Twenty balls run in two rows between a drawer slide's middle rail and its drawer rail. One part must space them, and keep them in when the drawer is taken out. Datum: the middle rail's front end (x), centre line (y), the surface of its web (z).

- Balls 4.76 mm, ten a row, at y ±13.78, z 5.28.
- The web has a raised centre, 2.8 mm high and 12.5 mm wide on top, with 50° sides.
- The drawer's rail fills |y| up to 12.0.
- The part travels 73.5 mm, half the rail's 147 mm, between a block's rear face at x 12 and stops at x 212.5.
- With the drawer out it must clip to that block: two springy prongs reach to x 23, 8.2 mm over their tips, at z 2.8 to 4.6. A tail 10.4 mm wide reaches to x 14.5.
- With the drawer out, cabinet screws are driven through it on the centre line, by way of the web's own windows at x 24 to 52 and 76 to 118; heads 8 mm across.
- It carries no drawer load. Greased; 500,000 a year.

Only 1.8 mm lies between the drawer's rail and the ball centres, so the wall beside the balls must be thin. I use 0.46 mm galvanised DX51D, made in a progressive die as one channel 25.5 mm wide. One piece keeps the two rows level with each other.

The stops leave 200.5 mm, less 73.5 mm of travel. I make it 125 mm long, with ten pockets a side at 12.7 mm pitch. The pockets are 4.5 mm across, smaller than the balls, so with the drawer's rail gone a ball can sink inward by only about 0.25 mm.

The web is raised at its centre to follow the rail below with 0.3 mm of clearance. Two windows, 38 by 10 mm, pass the screw heads and driver. The flanges are notched into five segments with rounded corners.

The front notch narrows to 7.6 mm between its rounded barbs, then widens again. The prongs, 8.2 mm over their tips, snap through and hold the cage.

The model, in FreeCAD:

```python
"""Inner cage. With the drawer out, its pockets, smaller than the balls, keep these in, and its notch clips to the guide block.

Here x = 0 is the middle of its length, and z = 0 the underside of its web, 0.3 above the surface of the rail's web."""

import FreeCAD as App
import Part
from FreeCAD import Vector
from math import acos, copysign, cos, degrees, radians, sin, tan

HEIGHT = 45.5
SIDE_SPACE = 12.7
BALL, RACE_R = 4.76, 2.45  # 3/16 inch ball, and raceway radius
PLAY = 0.02  # at each raceway of the inner and middle rails; the balls are graded to each lot of plated rails
PRELOAD = 0.02  # not in these rows: the cabinet rail's flanges spring onto the slide's outer balls by so much beyond that play
TRACK = BALL + 2 * PLAY
T, R = 1.21, 1  # the rails' strip, in the first stock gauge over 1 mm, and its inside bend radius
CORNER = R + T
CLEAR = 0.3
INNER_H = 24
GROOVE_IN = 30
RISE = 2.8
RAMP = 50
TUCK = 21
WINDOW_W = 10  # screw windows
INNER_ROW = INNER_H / 2 - (CORNER + RACE_R) * (1 - cos(radians(GROOVE_IN))) + TRACK / 2
INNER_DEPTH = SIDE_SPACE - CORNER - (CORNER + RACE_R) * sin(radians(GROOVE_IN))
OUTER_ROW = HEIGHT / 2 - T - BALL / 2 + PLAY + PRELOAD
FLOOR, CREST = OUTER_ROW - TRACK / 2, INNER_ROW + TRACK / 2 + T  # outside of the middle rail's wave
WAVE = degrees(acos(1 - (CREST - FLOOR) / (2 * RACE_R + T)))
OUTER_DEPTH = INNER_DEPTH - (2 * RACE_R + T) * sin(radians(WAVE))
MIDDLE_DEPTH = OUTER_DEPTH - CORNER - (CORNER + RACE_R) * sin(radians(TUCK))
CAGE_T, CAGE_W, SEGMENTS, PITCH, CAGE_GAP, SEGMENT_R = 0.46, 25.5, 5, 12.7, 2, 1.5
CAGE_H, CAGE_R, CAGE_CROWN, GAP_H, POCKET = 8.8, 0.6, 14.4, 6.5, 4.5
CAGE_HOLES = [(0, 0, 4, 4), *[(s * 28, 0, 38, WINDOW_W) for s in (-1, 1)]]  # pilot, screw windows
CATCH = [(-1, 6, 0), (8.6, 4.6, 0.5), (9.5, 3.6, 0.4), (10.4, 4.6, 0.5), (12, 4.6, 1)]  # half its barbed front notch: x, y, radius
CAGE_L, CAGE_DEPTH = 2 * SEGMENTS * PITCH - CAGE_GAP, MIDDLE_DEPTH + T + CLEAR
INNER_BALLS, POCKET_Z = [(n + 0.5) * PITCH for n in range(-SEGMENTS, SEGMENTS)], INNER_DEPTH - CAGE_DEPTH


def crowned(crown, web, angle, t, r):
    """Steps of a web with a raised centre, up to and with the bend of its flange."""
    setback = (r + t / 2) * tan(radians(RAMP / 2))
    shoulder = (web - crown) / 2 - RISE / tan(radians(RAMP)) - 2 * setback
    return [(crown / 2, -RAMP, r), (RISE / sin(radians(RAMP)) - 2 * setback, RAMP, r), (shoulder, angle, r)]


CAGE_STEPS = [*crowned(CAGE_CROWN, CAGE_W - 2 * (CAGE_R + CAGE_T), 90, CAGE_T, CAGE_R), (CAGE_H - CAGE_R - CAGE_T, 0, 0)]


def section(steps, t, rise=0):
    """Outline of half the strip: flats joined by bends, ending in a flat."""
    trail = [(0, rise + t / 2, 0)]  # middle of the strip: x, y, heading
    for flat, angle, r in steps:
        x, y, way = trail[-1]
        x, y = x + flat * cos(way), y + flat * sin(way)
        trail.append((x, y, way))
        if angle:
            bend = copysign(r + t / 2, angle)
            for end in (way + radians(angle) / 2, way + radians(angle)):
                trail.append((x + bend * (sin(end) - sin(way)), y + bend * (cos(way) - cos(end)), end))
    below, above = [[Vector(0, x - s * t / 2 * sin(way), y + s * t / 2 * cos(way)) for x, y, way in trail] for s in (-1, 1)]

    edges = []
    for side, end in ((below, above[-1]), (above[::-1], below[0])):
        for i in range(0, len(side) - 1, 3):
            edges.append(Part.makeLine(side[i], side[i + 1]))
            if i + 3 < len(side):
                edges.append(Part.Arc(side[i + 1], side[i + 2], side[i + 3]).toShape())
        edges.append(Part.makeLine(side[-1], end))
    return Part.Face(Part.Wire(edges))


def slot(along, across):
    """Face of a slot along X, centred on the origin."""
    x, r = (along - across) / 2, across / 2
    return Part.Face(Part.Wire([
        Part.makeLine(Vector(-x, -r, 0), Vector(x, -r, 0)),
        Part.Arc(Vector(x, -r, 0), Vector(x + r, 0, 0), Vector(x, r, 0)).toShape(),
        Part.makeLine(Vector(x, r, 0), Vector(-x, r, 0)),
        Part.Arc(Vector(-x, r, 0), Vector(-x - r, 0, 0), Vector(-x, -r, 0)).toShape(),
    ]))


def punch(part, holes):
    """Round holes and slots through the web."""
    for x, y, along, across in holes:
        if along == across:
            hole = Part.makeCylinder(along / 2, SIDE_SPACE)
        else:
            hole = slot(along, across).extrude(Vector(0, 0, SIDE_SPACE))
        part = part.cut(hole.translated(Vector(x, y, 0)))
    return part


half = section(CAGE_STEPS, CAGE_T, RISE).translated(Vector(-CAGE_L / 2, 0, 0)).extrude(Vector(CAGE_L, 0, 0))
cage = half.fuse(half.mirror(Vector(0, 0, 0), Vector(0, 1, 0))).removeSplitter()
cage = punch(cage, CAGE_HOLES)

outline = [Vector(x, s * y, 0) for s in (1, -1) for x, y, _ in CATCH[::-s]]
notch = Part.Face(Part.makePolygon(outline + outline[:1])).extrude(Vector(0, 0, CAGE_H))
for x, y, r in CATCH:
    if r:
        corners = [e for e in notch.Edges if e.BoundBox.ZLength > CAGE_H / 2 and abs(e.CenterOfMass.x - x) < 0.01]
        notch = notch.makeFillet(r, corners)
cage = cage.cut(notch.translated(Vector(-CAGE_L / 2, 0, 0)))

gap = slot(2 * GAP_H, CAGE_GAP)
gap.Placement = App.Placement(Vector(0, 0, 0), App.Rotation(Vector(1, 1, 1), 240))  # upright, facing Y
through = Vector(0, 2 * CAGE_R, 0)
for s in (-1, 1):
    y = s * CAGE_W / 2 - CAGE_R
    gaps = [
        gap.translated(Vector((2 * n - SEGMENTS) * PITCH, y, CAGE_H)).extrude(through)
        for n in range(1, SEGMENTS)
    ]
    pockets = [
        Part.makeCylinder(POCKET / 2, 2 * CAGE_R, Vector(x, y, POCKET_Z), Vector(0, 1, 0))
        for x in INNER_BALLS
    ]
    cage = cage.cut(gaps + pockets)
corners = [e for e in cage.Edges if e.CenterOfMass.z > CAGE_H - 0.01 and e.BoundBox.XLength < 0.01]
cage = cage.makeFillet(SEGMENT_R, corners)

result = cage
Part.show(result)
```
